- Mounts a servo motor on a robot's elbow reducer and keeps the reducer's grease in. It rides at the elbow, so mass counts.
- Datum: the forearm's outer face, about 138 mm across, with a 112 mm bore and four M5 threads, 13 deep, on a 123 mm circle, 15° off the motor's axes.
- The reducer's case ends 33 mm inside, with a 103 mm bore true to its gears. The gears turn from 39 mm inside onward.
- The motor's face must lie 8 mm outside the datum. It is 80 mm square, with a 70 mm pilot 3 mm high and four M6 screws on a 90 mm circle. Its pinion's ground hub, 30 mm across, turns at 3,000 rpm from 20 mm inside to 4 outside.
- Torque at the motor: 3.4 N m at the reducer's peak.
- Grease must be filled and vented from outside with the motor in place.
- 300 a year.

Pinion and gears mesh well only if the motor is true to the reducer, not to the forearm. A nose of 102.96 mm therefore enters the case's 103 mm bore by 5 mm. The spigot in the forearm has 0.12 mm of play and only seals, with an O-ring; a close fit in both bores would fight itself. The nose ends 1 mm short of the turning gears.

On the motor's side a 70 mm recess takes the pilot. Below it a 47 mm bore holds a lip seal that runs on the 30 mm hub. Two M8 × 1 ports stand 47 mm from the axis, just outside the motor's flange, and 5 mm ways lead from them to the gears: one fills, the other vents.

The torque is small, so 6061-T6 serves and keeps the elbow light. An 80 mm room inside the nose takes out more metal. The piece is turned from both sides, then drilled and tapped.

The part in CadQuery (millimetres):

```python
"""Elbow adapter."""

import math
import cadquery as cq

FIT, WIDE_FIT = 0.04, 0.12  # off the diameter of a spigot, and of one over 100 in a milled bore
LEAD_IN = 0.5
PITCH = {3: 0.5, 4: 0.7, 5: 0.8, 6: 1, 8: 1.25, 10: 1.5, 20: 2.5}
CLEAR = {3: 3.4, 4: 4.5, 5: 5.5, 6: 6.6, 8: 9, 10: 11}
GROOVE_DEEP = 1.5
GROOVE_WIDE = 3

MOTOR_SQUARE, MOTOR_PILOT_D, MOTOR_CIRCLE, MOTOR_SCREW = 80, 70, 90, 6
MOTOR_PILOT = 3
REDUCER_BODY, REDUCER_CASE_CIRCLE, REDUCER_LENGTH = 112, 123, 66
REDUCER_INSIDE = REDUCER_BODY - 9
SPUR_TO = 60
SEAL_WIDE = 7
SMALL_SEAL = (30, 47)
ELBOW_OUTPUT = 62
FOREARM_HUB = (-37, 6)
FOREARM_HUB_R = 70
MOTOR_ABOVE = 107


def chamfered(points):
    """The corners of a polygon; a third number at a corner is its chamfer."""
    out = []
    for k, (u, v, *size) in enumerate(points):
        if not size:
            out.append((u, v))
            continue
        for other in (points[k - 1], points[(k + 1) % len(points)]):
            share = size[0] / math.dist((u, v), other[:2])
            out.append((u + (other[0] - u) * share, v + (other[1] - v) * share))
    return out


def turn(points):
    """Revolves a half section of (radius, height) about the z axis."""
    return cq.Workplane("XZ").polyline(chamfered(points)).close().revolve(360, (0, 0, 0), (0, 1, 0))


def tapped(d, depth, pitch):
    """The cutter of a tapped blind hole that goes down from z = 0. depth is that of the thread."""
    drill = round(d - pitch + 0.02, 1)
    drilled = depth + 3 * pitch
    tip = drilled + drill / 2 / math.tan(math.radians(70))
    return turn([(0, 0), (d / 2, 0), (d / 2, -depth), (drill / 2, -depth), (drill / 2, -drilled), (0, -tip)]).val()


def spigot(diameter, play=FIT):
    return (diameter - play) / 2


def groove(diameter, z, play=FIT):
    """The corners of an O-ring groove in a spigot, from z upward."""
    return [
        (spigot(diameter, play), z),
        (diameter / 2 - GROOVE_DEEP, z),
        (diameter / 2 - GROOVE_DEEP, z + GROOVE_WIDE),
        (spigot(diameter, play), z + GROOVE_WIDE),
    ]


def motor_seat(pilot, seal, z):
    """The corners of a motor's pilot recess and the lip seal's bore under it, from the motor's face at z downward."""
    floor = z - PILOT_RECESS
    return [
        (pilot / 2, z, LEAD_IN),
        (pilot / 2, floor),
        (seal[1] / 2, floor, LEAD_IN),
        (seal[1] / 2, floor - SEAL_WIDE),
        (seal[0] / 2 + 3, floor - SEAL_WIDE),
    ]


PILOT_RECESS = MOTOR_PILOT + 0.5
ELBOW_ADAPTER_TOP, ELBOW_ADAPTER_DEEP, ELBOW_ADAPTER_GROOVE = MOTOR_ABOVE - ELBOW_OUTPUT + FOREARM_HUB[0], 12, -8
ELBOW_NOSE = SPUR_TO + 1 - ELBOW_OUTPUT + FOREARM_HUB[0]
ELBOW_NECK = REDUCER_LENGTH + 1 - ELBOW_OUTPUT + FOREARM_HUB[0]
ELBOW_NOSE_ROOM = 80
ELBOW_ADAPTER = [
    (SMALL_SEAL[0] / 2 + 3, -ELBOW_ADAPTER_DEEP),
    (ELBOW_NOSE_ROOM / 2, -ELBOW_ADAPTER_DEEP),
    (ELBOW_NOSE_ROOM / 2, ELBOW_NOSE),
    (spigot(REDUCER_INSIDE), ELBOW_NOSE, LEAD_IN),
    (spigot(REDUCER_INSIDE), ELBOW_NECK),
    (spigot(REDUCER_BODY, WIDE_FIT), ELBOW_NECK, LEAD_IN),
    *groove(REDUCER_BODY, ELBOW_ADAPTER_GROOVE, WIDE_FIT),
    (spigot(REDUCER_BODY, WIDE_FIT), 0),
    (FOREARM_HUB_R - 2, 0),
    (FOREARM_HUB_R - 2, ELBOW_ADAPTER_TOP, 1),
    *motor_seat(MOTOR_PILOT_D, SMALL_SEAL, ELBOW_ADAPTER_TOP),
]

top = cq.Workplane("XY", origin=(0, 0, ELBOW_ADAPTER_TOP))
motor_thread = tapped(MOTOR_SCREW, 14, PITCH[MOTOR_SCREW])
grease_port = tapped(8, 10, 1)
ELBOW_ADAPTER_THREADS = top.polarArray(MOTOR_CIRCLE / 2, 45, 360, 4).eachpoint(lambda loc: motor_thread.moved(loc), True)
ELBOW_GREASE_PORTS = top.polarArray((MOTOR_SQUARE + 14) / 2, 90, 360, 2).eachpoint(lambda loc: grease_port.moved(loc), True)

result = (
    turn(ELBOW_ADAPTER)
    .copyWorkplane(top)
    # screws into the forearm
    .polarArray(REDUCER_CASE_CIRCLE / 2, -15, 360, 4)
    .circle(CLEAR[5] / 2)
    .cutBlind(-ELBOW_ADAPTER_TOP)
    .cut(ELBOW_ADAPTER_THREADS)
    .cut(ELBOW_GREASE_PORTS)
    # grease ways
    .copyWorkplane(top)
    .polarArray((MOTOR_SQUARE + 14) / 2, 90, 360, 2)
    .circle(5 / 2)
    .cutBlind(-(ELBOW_ADAPTER_TOP - ELBOW_NOSE))
)
```
